- Opens and closes a 3 mm sand outlet by swinging beneath it.
- Datum: the micro servo's vertical shaft axis, at the lower face of its horn.
- Outlet: centre 17 mm from the axis, 1 mm above the datum plane. Sand heaps at about 30°.
- Horn: two arms, 38 mm long overall, 6.4 mm wide and 1.5 mm thick. When shut, it lies square to the line from axis to outlet. An M2 screw enters the shaft from below.
- Swing: 40° from shut to open.
- The table is 9.7 mm below the datum, with a sand trail up to 3 mm high on it.
- If jammed, the servo gives 0.2 N m.
- Yearly need: 20.

The sand closes its own gap if the plate is wide enough. At 30° it spreads 1 / tan 30° = 1.7 mm past the outlet's edge. The shutter's end has a 6 mm radius and covers 4.5 mm.

Opened by 40°, the arm's centreline is 17 × sin 40° = 10.9 mm from the outlet, so its edge clears the hole by 3.4 mm.

The centre screw alone would let the plate slip round. Four low ribs, as high as the horn is thick, stand beside its arms with 0.25 mm clearance. At stall, two of them share the torque over 15 mm: 13 N each on a 5 × 2 mm foot, or 1.3 MPa.

The plate is 2 mm thick, which leaves 7.7 mm to the table. It is printed flat in PETG with the ribs up, needing no support.

The part in CadQuery (millimetres):

```python
"""Shutter. Swings under the outlet."""

import cadquery as cq

M2_CLEAR = 2.4
HORN_W = 6.4
HORN_T = 1.5
GATE_ARM = 17
SHUTTER_T = 2
SHUTTER_D = 12

arm = (
    cq.Workplane("XY")
    .center(0, GATE_ARM / 2)
    .slot2D(GATE_ARM + SHUTTER_D, SHUTTER_D, 90)
    .extrude(-SHUTTER_T)
)

horn_ribs = (
    cq.Workplane("XY")
    .rarray(15, HORN_W + 2.5, 2, 2)
    .rect(5, 2)
    .extrude(HORN_T)
)

shutter = (
    cq.Workplane("XY")
    .rect(22, HORN_W + 4.5)
    .extrude(-SHUTTER_T)
    .edges("|Z")
    .fillet(1)
    .union(arm)
    .faces("<Z")
    .workplane(origin=(0, 0, -SHUTTER_T))
    .hole(M2_CLEAR)
    .union(horn_ribs)
)

result = shutter
```
